- Covers twelve screw heads round a robot joint and closes the gap between its two links. 480 a year.
- Datum: the flat end face of the neighbouring link, z = 0, from 107 to 112 mm across. A slot for the zeroing key, 4.2 mm wide, notches its outer edge 1.5 mm deep.
- Its seat on the other link, whose outside is 112 mm too, is 109 mm across, from z = 0.5 to 11. The seat's front edge has a 0.6 mm chamfer.
- The screw heads are sunk just below the seat.
- The links turn against each other by ±170°, at up to 180°/s.
- Splashes and daily disinfectant wipes; IP54 is wanted.
- A service fitter must be able to take it off and refit it by hand.

It has to grip, seal and come off again, which a stretched rubber band does without any fastener. EPDM stands up to water-based disinfectants. It needs silicone grease, as mineral grease swells it.

The bore is moulded at 108 mm, 1 % under the seat, so it holds itself over the screws. The body is 1.5 mm thick, as its seat is deep, and reaches up to z = 11.

At the front the section thins to a 0.9 mm lip that leans inward. As moulded, its tip reaches 0.3 mm past the neighbouring face, so it always bears lightly and follows small errors in the gap. The seat's chamfer gives it room to bend. Rubbing speed is only 0.17 m/s. Compression moulding suits the undercut lip, as the soft part peels off its core.

Stretched onto its seat the ring grows by 1 mm all over, so its other diameters are moulded 1 mm small too: 111 mm outside and 107 mm at the tip. Moulded at 112 and 108 mm, its outside would come to 113 mm, 0.5 mm proud of the links, and the lip's tip to 109 mm, level with the floor of the key slot, where it could leak and miss IP54. Fitted, the ring is flush, and its tip comes to 108 mm, on the unbroken metal between the face's inner edge at 107 mm and the slot's floor.

The part in FreeCAD (millimetres):

```python
"""Large black ring. Drawn as it is moulded, 1 % under the size of its seat: it is stretched over the radial screws and seals them. Its thin lip runs, greased, on the end face of the link before, and seals the parting."""

import FreeCAD as App
import Part
from FreeCAD import Vector

BIG_R = 56
GAP, RING_W, RING_SEAT, RING_STRETCH = 0.5, 10.5, 1.5, 0.5  # between two links; the black ring: width, depth of its seat, stretch a side
RING_END = GAP + RING_W
RING_LIP = (0.5, 0.3, 0.9)
RING_CHAMFER = 0.4


def turned(points):
    """A profile of (radius, z) revolved about z."""
    corners = [Vector(r, 0, z) for r, z in points]
    profile = Part.Face(Part.makePolygon(corners + corners[:1]))
    return profile.revolve(Vector(0, 0, 0), Vector(0, 0, 1), 360)


seat = BIG_R - RING_SEAT  # under the black ring
outside, bore = BIG_R - RING_STRETCH, seat - RING_STRETCH  # on the seat every radius grows by the stretch
tip, hinge, bent = bore - RING_LIP[0], outside - RING_LIP[2], RING_LIP[1]
lip = [(bore, GAP + 1.1), (hinge, GAP + 1.1), (hinge, GAP + 0.5), (bore, GAP + 0.25), (tip, 0.2), (tip, -bent)]

result = turned([
    (outside, GAP - 0.1),
    (outside, RING_END - RING_CHAMFER),
    (outside - RING_CHAMFER, RING_END),
    (bore, RING_END),
    *lip,
])
Part.show(result)
```
